We need 5,000 nuts a year to clamp a metal gasket between a gas adapter's gland and a valve with a male 9/16-18 UNF thread. Taking the gland's sealing tip as datum, the nut's mouth must reach 12.7 mm forward when tight. It pulls on the back of a 12.65 mm flange, 4.8 mm behind the tip, with about 9 kN.

Behind the flange is an 8.9 mm neck, 3.1 mm long with a 0.3 mm root radius, then a ramp down to a 7.4 mm stem. The nut must turn freely and slide back until the tip stands 3 mm clear; a fixed shoulder 25 mm behind the tip stops it. The gasket, 11.9 mm across and 0.7 thick, lies against the tip and must be open to a helium check from outside. Fitters carry spanners up to 3/4 inch, grease is forbidden, and lines reach 450 °C.

With 25 mm between tip and shoulder, the nut can be at most 22 mm long if 3 mm is to stay clear. I make it 20.6, which leaves 4.4. Taking off 12.7 and 4.8 gives a 3.1 mm lip, the length of the neck. Under 9 kN its root shears at about 72 MPa.

The lip's 9.1 mm bore runs on the 8.9 neck, and its 0.3 mm chamfers clear the root radius and help it up the ramp. Inside, 12.9 mm passes the flange. The 19.05 mm hexagon leaves 2.4 mm of wall over the thread at the flats.

Two 2.2 mm cross holes, centred 8.9 mm from the rear, span the gasket's edge. The thread ends 0.6 mm before them.

It is 316, bored and threaded from bar with milled flats. Silver plating inside, 5 µm thick, prevents galling without grease.

The part in CadQuery (millimetres):

```python
"""Female nut.

z runs forward from the nut's rear face to its mouth. With the nut tight, the
gland's sealing tip (the bead) is at z = 7.9.
"""

from math import cos, radians, sin, tan
import cadquery as cq

BREAK = 0.2
BORE_CHAMFER = 0.3
NUT_CHAMFER = 30
HEAD_L = 4.8
SEAL_THREAD = 14.29
SEAL_MINOR = 12.9
SEAL_THREAD_L = 10
FN_AF, FN_CORNERS, FN_L, FN_BACK_BORE = 19.05, 21.8, 20.6, 9.1
FN_COLLAR_D, FN_COLLAR_L, FN_COLLAR_R = 17.8, 2.9, 0.5
MOUTH_TO_BEAD = 12.7  # with the nut drawn up
TEST_HOLE_D, TEST_HOLE_Z = 2.2, 8.9


def slope(angle):
    return tan(radians(angle))


FN_LIP = FN_L - MOUTH_TO_BEAD - HEAD_L


def section(*points):
    """A half section to revolve, from corners given as (diameter, z)."""
    return cq.Workplane("XZ").polyline([(d / 2, z) for d, z in points]).close()


def hexagon(af, corners, z0, z1, angle):
    """A hexagon with its corners turned off, and chamfered at both ends."""
    face = af - BREAK
    drop = (corners - face) / 2 * slope(angle)
    radius = af / 2 / cos(radians(30))
    points = [(radius * cos(radians(a)), radius * sin(radians(a))) for a in range(30, 390, 60)]
    turned = section(
        (0, z0), (face, z0), (corners, z0 + drop), (corners, z1 - drop), (face, z1), (0, z1)
    ).revolve(360, (0, 0, 0), (0, 1, 0))
    return (
        cq.Workplane("XY", origin=(0, 0, z0))
        .polyline(points)
        .close()
        .extrude(z1 - z0)
        .intersect(turned)
    )


nut = (
    cq.Workplane("XY")
    .circle(FN_COLLAR_D / 2)
    .extrude(FN_COLLAR_L)
    .faces("<Z")
    .edges()
    .fillet(FN_COLLAR_R)
    .union(hexagon(FN_AF, FN_CORNERS, FN_COLLAR_L, FN_L, NUT_CHAMFER))
)

nut = nut.faces(">Z").workplane().cboreHole(FN_BACK_BORE, SEAL_MINOR, FN_L - FN_LIP)
nut = nut.faces(">Z").workplane().hole(SEAL_THREAD, SEAL_THREAD_L)
nut = (
    nut.edges("%CIRCLE")
    .filter(lambda e: abs(2 * e.radius() - FN_BACK_BORE) < 1e-4)
    .chamfer(BORE_CHAMFER)
)
nut = nut.faces(">Z").edges(cq.selectors.RadiusNthSelector(0)).chamfer(BREAK)

# two leak test holes
test_holes = (
    cq.Workplane("YZ")
    .center(0, TEST_HOLE_Z)
    .circle(TEST_HOLE_D / 2)
    .extrude(FN_AF, both=True)
)

result = nut.cut(test_holes)
```
